This panel closes one end of a control cabinet and carries its two cooling fans. 120 a year are needed.

Datum: the middle of the end, at the lower edge of the frame.
- The posts leave 400 mm of width, and their edges are rounded to 7.5 mm; the deck is 417 mm up. The frame's face lies 2 mm behind the posts' outer faces, and the panel must not stand proud.
- The frame is two level 40 mm tubes, with M5 threads 186 mm to each side, at heights of 20 and 397 mm. Between the tubes, nothing lies behind the panel's side edges.
- Two fans, 120 mm square with four 4.5 mm holes on a 105 mm square, sit behind it, 96 mm to each side and 265 mm up. They blow inwards. A 4 mm filter goes under each; fan and filter weigh 0.19 kg.
- An earth wire with an M5 ring ends at mid-width, 212 mm up, inside.
- Fans must come away with the panel, with no fan screws outside.
- Wood dust around it.

The 2 mm step in the frame sets the sheet: 2 mm DC01, laser-cut and left flat, lies flush with the posts. It is 398 × 416 mm, which leaves a 1 mm gap under the deck and, since the posts' edges are rounded, one of 2.6 mm at each post. The four screw holes are 6.5 mm for M5, so the panel can be shifted to even out that gap.

Eight 4 mm holes take flush studs for the fans, and one 5 mm hole takes the earth stud. The studs are pressed into the sheet, so nothing shows outside and each fan is held by nuts from behind.

Each air opening is 80 × 76 mm, centred on its fan. A rim of at least 20 mm remains to press the filter's edge flat all round, so that dust cannot pass beside it. The price is flow: 61 cm² of opening against about 90 cm² swept by the blades.

Between the frame's tubes, the gap at each post opens into the cabinet. Left open, it lets air out while the fans run, but wood dust in when they stand still. So a 10 mm square strip of soft self-adhesive foam is stuck on the panel's back along each side, standing 3 mm past the edge. Sheet and strip reach 12 mm in, past the post's 7.5 mm rounding, to where the gap is only 1 mm. There the post squeezes the strip by 2 mm, and still by over 1 mm if the panel is shifted as far as its holes allow. Each strip is 343 mm long, 3 mm more at each end than the 337 mm between the tubes, so that it also presses into their rounded edges. Like the studs, the strips are fitted to the cut sheet and aren't part of its model.

The model, in FreeCAD:

```python
"""Fan panel."""

import FreeCAD as App
import Part
from FreeCAD import Vector

Y = Vector(0, 1, 0)
BOTH = (-1, 1)
CAB_W = 520
POST_W = 60
FRAME_TUBE = 40
SILL_Z, FRAME_TOP = 118, 535
FRAME_ZS = (SILL_Z + FRAME_TUBE / 2, FRAME_TOP - FRAME_TUBE / 2)
PANEL_T, PANEL_GAP, PANEL_EDGE, PANEL_HOLE = 2, 1, 14, 6.5
END_SPAN = CAB_W - 2 * POST_W
WINDOW_W, WINDOW_H, WINDOW_X, WINDOW_Z = 80, 76, 96, 383
FAN_PITCH = 105
EARTH_Z = 330
FAN_EARTH = 0


def grid(xs, y, zs):
    return [Vector(x, y, z) for x in xs for z in zs]


def pair(half, middle=0):
    return (middle - half, middle + half)


def holes(points, face, d, depth):
    """Holes that start at the points, in a face that looks along face."""
    return [Part.makeCylinder(d / 2, depth, p, face * -1) for p in points]


def slab(us, vs, thickness, radius):
    """An outline with rounded corners, extruded from the XZ plane."""
    box = Part.makeBox(us[1] - us[0], thickness, vs[1] - vs[0], Vector(us[0], 0, vs[0]))
    corners = [e for e in box.Edges if e.BoundBox.YLength > thickness / 2]
    return box.makeFillet(radius, corners)


def panel_holes(span):
    return pair(span / 2 - PANEL_EDGE)


def panel_screws(span):
    return grid(panel_holes(span), 0, [z - SILL_Z for z in FRAME_ZS])


def panel(span, earth):
    """A panel's blank with its four screw holes: outer face at y = 0, lower edge at z = 0."""
    blank = slab(pair(span / 2 - PANEL_GAP), (0, FRAME_TOP - SILL_Z - PANEL_GAP), PANEL_T, 2)
    cuts = holes(panel_screws(span), -Y, PANEL_HOLE, PANEL_T)
    cuts += holes([Vector(earth, 0, EARTH_Z - SILL_Z)], -Y, 5, PANEL_T)  # flush earth stud
    return blank.cut(cuts)


# the sheet alone: studs and foam strips are fitted to it
end = panel(END_SPAN, FAN_EARTH)
cuts = []
for side in BOTH:
    x, z = side * WINDOW_X, WINDOW_Z - SILL_Z
    cuts.append(slab(pair(WINDOW_W / 2, x), pair(WINDOW_H / 2, z), PANEL_T, 2))
    cuts += holes(grid(pair(FAN_PITCH / 2, x), PANEL_T, pair(FAN_PITCH / 2, z)), Y, 4, PANEL_T)  # flush studs

result = end.cut(cuts)
Part.show(result)
```
